Between a robot's first and second shoulder joints, this part turns the line of the arm through a right angle, and it must pass on 220 N m about the first, sideways axis. Inboard it meets the flat end of a 50 mm spacer on that axis, with a 24 mm spigot, two 5 mm dowels and eight M5 screw places on a 40 mm circle. The second joint's drive lies fore and aft, its axis 62 mm outboard of that end; it is 61 mm across, 67 at its rear rim, and reaches from 39 mm behind the first axis to a mounting face 39 mm ahead, with a 42 mm pilot, six M3 threads on a 51 mm circle and, on the same circle, one 3 mm dowel 30° to one side of the line that runs inboard from the drive's axis, mirrored between left and right arms. The upper arm swings past 46 mm ahead; 400 a year.

Two plates at a right angle, milled from one block of 7075, need no joint at the corner, where the load turns.

Only 7 mm separate the drive's face from the swinging arm. The front plate is therefore 6 mm thick there, which leaves a 1 mm gap. Away from the drive it grows inward to 10 mm. That free leg, 54 mm wide, takes the 220 N m in torsion: T / (0.295 × 54 × 10²) gives about 138 MPa of shear, some 240 MPa equivalent, against a yield near 500.

The foot on the spacer is 15 mm thick, and the M5 heads sink into its inner face. A 5 mm fillet joins the plates.

The front plate has two dowel holes. The drive uses one in the left arm and the other in the right, so one part serves both.

The model, in CadQuery:

```python
"""Shoulder bracket. The origin lies on the first axis, in the spacer's end face; z runs outboard and y ahead."""

import math
import cadquery as cq

SHOULDER_X = 255
CLEAR = {2: 2.4, 2.5: 2.9, 3: 3.4, 4: 4.5, 5: 5.5, 6: 6.6, 8: 9}
SINK = {3: 6.2, 4: 7.6, 5: 9.4, 6: 11}  # counterbores, each 0.2 deeper than the head is high
LEAD_IN = 0.5
DOWEL_PLAY = 0.05
MEDIUM_OUT = (40, 8, 5, 24, 5)  # circle, count, m, pilot, dowel
SMALL_MOUNT = (51, 6, 3, 42, 3)
SMALL_BODY, SMALL_PROUD = 61, 7
SPACER_L = 62
BLEND = 5
SHOULDER_FLANGE_X = 131
ROLL_FLANGE_N = 46

width = 54
reach = ROLL_FLANGE_N - 11
rise = SHOULDER_X - SHOULDER_FLANGE_X - SPACER_L
thick_a, thick_b = 15, 10
round_a, round_b = 27, 31


def polar(radius, angle):
    return radius * math.cos(math.radians(angle)), radius * math.sin(math.radians(angle))


def bored(plate, face, origin, points, d):
    """A fitting bore with its lead-in."""
    return plate.faces(face).workplane(origin=origin).pushPoints(points).cskHole(d, d + 2 * LEAD_IN, 90)


def counterbored(plate, face, origin, bolts):
    circle, count, m, _, _ = bolts
    return (
        plate.faces(face).workplane(origin=origin)
        .polarArray(circle / 2, 180 / count, 360, count)
        .cboreHole(CLEAR[m], SINK[m], m + 0.2)
    )


def seat(plate, face, origin, bolts, dowels=(0, 180)):
    """Pilot bore and dowel holes for a drive's face or flange."""
    circle, _, _, pilot, dowel = bolts
    plate = bored(plate, face, origin, [(0, 0)], pilot)
    return bored(plate, face, origin, [polar(circle / 2, angle) for angle in dowels], dowel + DOWEL_PLAY)


half, heel = width / 2, reach + thick_b

# the plate on the first drive's flange, with the screw heads in its inner face
plate_a = (
    cq.Workplane("XY")
    .moveTo(half, 0)
    .lineTo(half, heel)
    .lineTo(-half, heel)
    .lineTo(-half, 0)
    .threePointArc((0, -round_a), (half, 0))
    .close()
    .extrude(thick_a)
)
plate_a = seat(plate_a, "<Z", (0, 0, 0), MEDIUM_OUT)
plate_a = counterbored(plate_a, ">Z", (0, 0, thick_a), MEDIUM_OUT)

# the upright plate: hollows of radius 9 lead from the neck to the wider round end
hollow, neck = 9, thick_a + BLEND + 1
dx, dz = -(half + hollow), rise - neck
turn = math.atan2(dz, dx) - math.acos(-(hollow + round_b) / math.hypot(dx, dz))
x0, z0 = half + hollow - hollow * math.cos(turn), neck - hollow * math.sin(turn)
x1, z1 = round_b * math.cos(turn), rise + round_b * math.sin(turn)
plate_b = (
    cq.Workplane("XZ", origin=(0, heel, 0))
    .moveTo(-half, 0)
    .lineTo(half, 0)
    .lineTo(half, neck)
    .tangentArcPoint((x0, z0), relative=False)
    .lineTo(x1, z1)
    .threePointArc((0, rise + round_b), (-x1, z1))
    .lineTo(-x0, z0)
    .tangentArcPoint((-half, neck), relative=False)
    .close()
    .extrude(thick_b)
)
plate_b = seat(plate_b, ">Y", (0, heel, rise), SMALL_MOUNT, dowels=(240, 300))
plate_b = counterbored(plate_b, ">Y", (0, heel, rise), SMALL_MOUNT)

well_r = SMALL_BODY / 2 + 0.5
well_x, well_z = polar(well_r, -math.degrees(math.acos(well_r / 60)))
well = (
    cq.Workplane("XZ", origin=(0, reach, rise))
    .moveTo(-well_x, well_z)
    .threePointArc((0, -well_r), (well_x, well_z))
    .lineTo(60, 0)
    .lineTo(60, rise)
    .lineTo(-60, rise)
    .lineTo(-60, 0)
    .close()
    .extrude(-(thick_b - SMALL_PROUD + 1))
)
plate_b = plate_b.cut(well)  # the plate is thin only under the drive's face

result = (
    plate_a.union(plate_b)
    .edges(cq.selectors.NearestToPointSelector((0, reach, thick_a)))
    .fillet(BLEND)
)
```
